An emergency stop button on a delivery robot's sloping shoulder has to be easy to slap, yet stand out no more than 20 mm, so that passers-by don't catch it. Design the visible surround that holds it. The shoulder is 3 mm plastic and has an oval opening, 46 mm wide and 48.6 along the slope.

The button needs a 22.3 mm hole (IEC 60947-5-1) in a flat seat, square to the shoulder and centred in the opening. Its collar is 29.5 mm across. Its head is 30 mm across and ends 39 mm above the seat. A 29 mm nut clamps it from behind. Indoor use, wiped with disinfectant; 3,000 a year.

To keep a 39 mm high button within 20 mm of the shoulder, its seat must sink at least 19 mm. I make it 22, which leaves the head 17 mm proud. The part becomes a round cup with a flange.

ABS, moulded in its final colour, needs no paint, and it can be bonded to the shoulder. The cup's sides lean nearly 11°, so it leaves the mould easily and opens toward the hand. Floor and walls are both about 2 mm thick, for even cooling. The core forms the cup and the 22.3 mm hole in one stroke.

The seat inside is 32 mm across, less a 0.8 mm corner radius, so the 29.5 mm collar lies flat. The flange is 52 mm across and 1.5 mm high. It covers the oval opening by 1.7 mm at its long ends and 3 mm at the sides. That overlap carries the push of a hand and takes the adhesive.

CAD program (build123d, mm):

```python
"""Stop bezel. The cup that sinks the stop button into the shoulder; its hole is 22.3, IEC 60947-5-1."""

from build123d import *

ROOT_COVE = 0.8
BEZEL_D = 52
BEZEL_DEEP = 22


def outline(points, radius=0):
    turn = sum(a[0] * b[1] - a[1] * b[0] for a, b in zip(points, [*points[1:], points[0]]))
    with BuildSketch() as sketch:
        Polygon(*(points if turn > 0 else points[::-1]), align=None)
        if radius:
            fillet(sketch.vertices(), radius)
    return sketch.sketch


BEZEL = [(11.15, -BEZEL_DEEP), (16, -BEZEL_DEEP), *((BEZEL_D / 2 - r, z) for r, z in ((6, -1), (4, 1.5), (0.1, 1.5), (0, 0), (3.8, 0))), (17.7, -BEZEL_DEEP - 2), (11.15, -BEZEL_DEEP - 2)]

with BuildPart() as bezel:
    with BuildSketch(Plane.XZ) as section:
        add(outline(BEZEL))
        fillet([section.vertices().sort_by_distance(BEZEL[k])[0] for k in (1, -3)], ROOT_COVE)  # round the floor, and under the flange
    revolve(axis=Axis.Z)

result = bezel.part
```
